Stacked 75 mm deep, these sheets form the core of a six-pole servo motor's winding, at up to 150 Hz. The rotor inside is 49 mm across and sends 1.22 mWb a pole through the gap, at about 0.75 T. The winding has 18 coils, two coil sides to a slot, which makes 70 wires of 0.71 mm in each, drawn in from the bore. Outside, an aluminium housing with a 90 mm bore must grip the stack up to 100 °C. A flat oval lead duct, 4 mm wide and 2.5 deep, runs along the core's outside at 150°, centred 43.55 mm from the axis. The motor is built 5,000 times a year, which takes 750,000 sheets.

At 750,000 a year a progressive die is plain. The sheet is 0.5 mm M400-50A, thin enough for 150 Hz, and 150 of them make the stack.

- The bore is 50 mm, for 0.5 mm of air round the rotor.
- Eighteen slots lie between parallel teeth 5 mm wide. The slot pitch at the bore is 8.7 mm, so a tooth carries 0.75 × 8.7/5 = 1.3 T.
- The slots end at a radius of 38.5 mm. The yoke behind them is 6.5 mm deep and carries half a pole's flux: 0.61 mWb / (6.5 × 75) = 1.25 T.
- The slot mouths are 2.2 mm, wide enough for the wires to pass.
- The outside is 90.1 mm. Of the 0.1 mm of interference, 0.08 is lost as the aluminium warms by 80 K.
- Three notches, 4.2 mm wide, lie behind teeth, where the yoke has metal to spare. They align the stack, and one takes the duct.

CAD program (CadQuery, mm):

```python
"""Stator lamination."""

import math
import cadquery as cq

STATOR_D = 90
STATOR_SHRINK = 0.1
STATOR_BORE_D = 50
SHEET_T = 0.5
SLOTS, TOOTH_W, SLOT_MOUTH_W, TOOTH_TIP_R, SLOT_BOTTOM_R = 18, 5, 2.2, 26.2, 38.5
NOTCHES, NOTCH_W, NOTCH_R, NOTCH_ANGLE = 3, 4.2, 42.3, 150
SLOT_PITCH = 360 / SLOTS
SLOT_R = (SLOT_BOTTOM_R + TOOTH_W / 2) / (1 + math.sin(math.radians(SLOT_PITCH / 2)))  # centre of the slot's round bottom
SLOT_ROUND = SLOT_BOTTOM_R - SLOT_R


def polar(r, angle):
    return r * math.cos(math.radians(angle)), r * math.sin(math.radians(angle))


def slope(height, angle):
    return height * math.tan(math.radians(angle))


def flank(r):
    """Half the width of a stator slot at r from the axis."""
    return slope(r, SLOT_PITCH / 2) - TOOTH_W / 2 / math.cos(math.radians(SLOT_PITCH / 2))


def slot(start_r):
    """A stator slot along X, between parallel teeth, with a round bottom."""
    x, y = polar(SLOT_ROUND, 90 + SLOT_PITCH / 2)
    return (
        cq.Workplane("XY")
        .moveTo(SLOT_R + x, -y)
        .threePointArc((SLOT_BOTTOM_R, 0), (SLOT_R + x, y))
        .lineTo(start_r, flank(start_r))
        .lineTo(start_r, -flank(start_r))
        .close()
        .extrude(SHEET_T)
    )


stator_slot = slot(TOOTH_TIP_R).val()
slots = (
    cq.Workplane("XY")
    .polarArray(0, 0, 360, SLOTS)
    .eachpoint(lambda loc: stator_slot.moved(loc))
)
mouths = (
    cq.Workplane("XY")
    .polarArray(STATOR_BORE_D / 2, 0, 360, SLOTS)
    .rect(4, SLOT_MOUTH_W)
    .extrude(SHEET_T)
)
# notches behind teeth, to stack by; one takes the brake leads' duct
notches = (
    cq.Workplane("XY")
    .polarArray(STATOR_D / 2, NOTCH_ANGLE, 360, NOTCHES)
    .rect(STATOR_D - 2 * NOTCH_R, NOTCH_W)
    .extrude(SHEET_T)
    .edges("|Z")
    .fillet(1)
)

sheet = (
    cq.Workplane("XY")
    .circle((STATOR_D + STATOR_SHRINK) / 2)
    .circle(STATOR_BORE_D / 2)
    .extrude(SHEET_T)
    .cut(slots)
    .cut(mouths)
    .cut(notches)
)

result = sheet
```
